Please design the foot for each end of the two base rails under a show figure. It has three jobs: carry the rail's end, take an M12 ground anchor, and carry a lifting eye.

Take the rail's end on its centre line as zero, x outward. The rail is 50 mm square tube. A moulded rock covers the frame; its rim hangs 15 mm above the ground and reaches up to 100 mm beyond the rail's end. Anchor and eye must both be usable from outside it. The eye is a 10 mm plate, 54 mm wide, standing across the rail's line from x = 130 to 140.

The figure weighs up to 250 kg and hangs on four slings, but two may carry it all, so count on 1.23 kN upward at one eye. It stands on wet ground. Yearly need: 80.

Everything has to pass under a rim 15 mm above the ground, so a flat plate is the natural form. The lift decides its thickness. The eye pulls 135 mm outside the rail's end: 1,230 × 135 = 166 N m. A plate 70 mm wide and 10 mm thick has a modulus of 1,167 mm³ and sees 142 MPa. At 8 mm it would be 222 MPa, almost the yield point of S235. 10 mm also leaves 5 mm under the rim.

The plate is 270 mm long. 70 mm of that lies under the rail, which gives weld along both sides, and 200 mm reaches outward. The 70 mm width leaves 10 mm beside the tube for the weld bead.

The anchor's 14 mm hole lies at x = 175, which leaves 35 mm to the eye for washer and spanner and 25 mm to the plate's end. Corners are rounded to 14 mm, since people walk past them. It is laser cut, then primed after welding. Primer alone doesn't keep rust out on wet ground, and this plate carries the lift: it also gets two coats of epoxy paint over the primer, on the underside too, before the frame goes outdoors.

The part in FreeCAD (millimetres):

```python
"""Anchor plate. Its origin lies under the rail's end."""

import FreeCAD as App
import Part
from FreeCAD import Vector

ANCHOR_T, ANCHOR_SIZE, ANCHOR_LAP, ANCHOR_D, ANCHOR_IN = 10, (270, 70), 70, 14, 25  # they reach out under the rock's rim, for M12 ground anchors
PLATE_CORNER = 14

plate = Part.makeBox(ANCHOR_SIZE[0], ANCHOR_SIZE[1], ANCHOR_T, Vector(-ANCHOR_LAP, -ANCHOR_SIZE[1] / 2, 0))
corners = [e for e in plate.Edges if e.BoundBox.ZLength > ANCHOR_T / 2]
plate = plate.makeFillet(PLATE_CORNER, corners)
hole = Part.makeCylinder(ANCHOR_D / 2, ANCHOR_T, Vector(ANCHOR_SIZE[0] - ANCHOR_LAP - ANCHOR_IN, 0, 0))
plate = plate.cut(hole)

result = plate  # after welding: primer and two coats of epoxy paint, on the underside too
Part.show(result)
```
